Thirteen cables rise through the turning base of a robot and twist by 175° each way over a free length of 500 mm. At each end of that length they must be gripped, so that the twist goes no further.

- The grip sits in a round bore of Ø49, between two flat metal discs of Ø48.5. Four M4 screws at (±6, ±18.5) draw these to 7.2 mm apart.
- Cables of 8.5 mm: (0, 0), (±18, 4.75).
- Cables of 6.5 mm: the other eight points of a 3 × 3 grid of 9.5 mm pitch about the centre, and (±18, -4.75).
- The cables are threaded through with bare contacts, before their plugs go on.
- It must not cut or crush a sheath.
- Dry, some grease, -20 to 80 °C.
- 400 a year.

Rubber squeezed endways swells sideways, and so grips every cable and the bore at once. I use an 8 mm disc of nitrile, cut from sheet. Drawn down to 7.2 mm it is squeezed by 10%.

The cable holes are 0.5 mm larger than their cables, 9 and 7 mm: the cables thread through easily while the disc is loose, and the holes close on the sheath when it is tightened. Since the cables come without plugs, the disc needs no slits, which would weaken the grip.

At Ø49.6 it is a light press in the bore and stays put while the screws are started. The screw holes are 6 mm for M4, which gives the rubber some room to swell. The thinnest web, 1.5 mm, is between each 8.5 mm cable and the 6.5 mm cables 9.5 mm away from it.

That room alone is too small, which is why the cable holes are larger too. Rubber keeps its volume: with holes of the cables' own diameters, the disc's 1317 mm² at 8 mm would become 1463 mm² at 7.2 mm, and the bore has only 1333 mm² left beside the cables and screws. The other 130 mm² would come out of the cables, a quarter of their section, and crush them. With the larger holes the disc has 1243 mm² and swells to 1382 mm², which takes only about 5% off the cables' diameters.

The model, in FreeCAD:

```python
"""Tube grommet."""

import FreeCAD as App
import Part
from FreeCAD import Vector


def grid(xs, ys):
    return [(x, y) for x in xs for y in ys]


TUBE_BORE = 49
HARNESS_PITCH, THICK_CABLE, THIN_CABLE = 9.5, 8.5, 6.5
HARNESS_SLOTS, SLOT_SIZES = grid(*[(0, -HARNESS_PITCH, HARNESS_PITCH)] * 2), [THICK_CABLE, *[THIN_CABLE] * 8]
J1_SLOTS, J2_SLOTS = (grid((x,), (HARNESS_PITCH / 2, -HARNESS_PITCH / 2)) for x in (18, -18))  # power, then encoder
GROMMET_THICK = 8
GROMMET_ROOM = 0.5  # on each cable hole's diameter, for the rubber to swell into
CLAMP_SCREW_M = 4
CLAMP_SCREW_POINTS = grid((-6, 6), (-18.5, 18.5))
TUBE_HOLES = list(zip([*SLOT_SIZES, *(THICK_CABLE, THIN_CABLE) * 2], HARNESS_SLOTS + J1_SLOTS + J2_SLOTS))

thickness = GROMMET_THICK
holes = [*((d + GROMMET_ROOM, [at]) for d, at in TUBE_HOLES), (CLAMP_SCREW_M + 2, CLAMP_SCREW_POINTS)]

part = Part.makeCylinder(TUBE_BORE / 2 + 0.3, thickness)
cutters = [Part.makeCylinder(d / 2, thickness + 2, Vector(x, y, -1)) for d, points in holes for x, y in points]

result = part.cut(cutters)
Part.show(result)
```
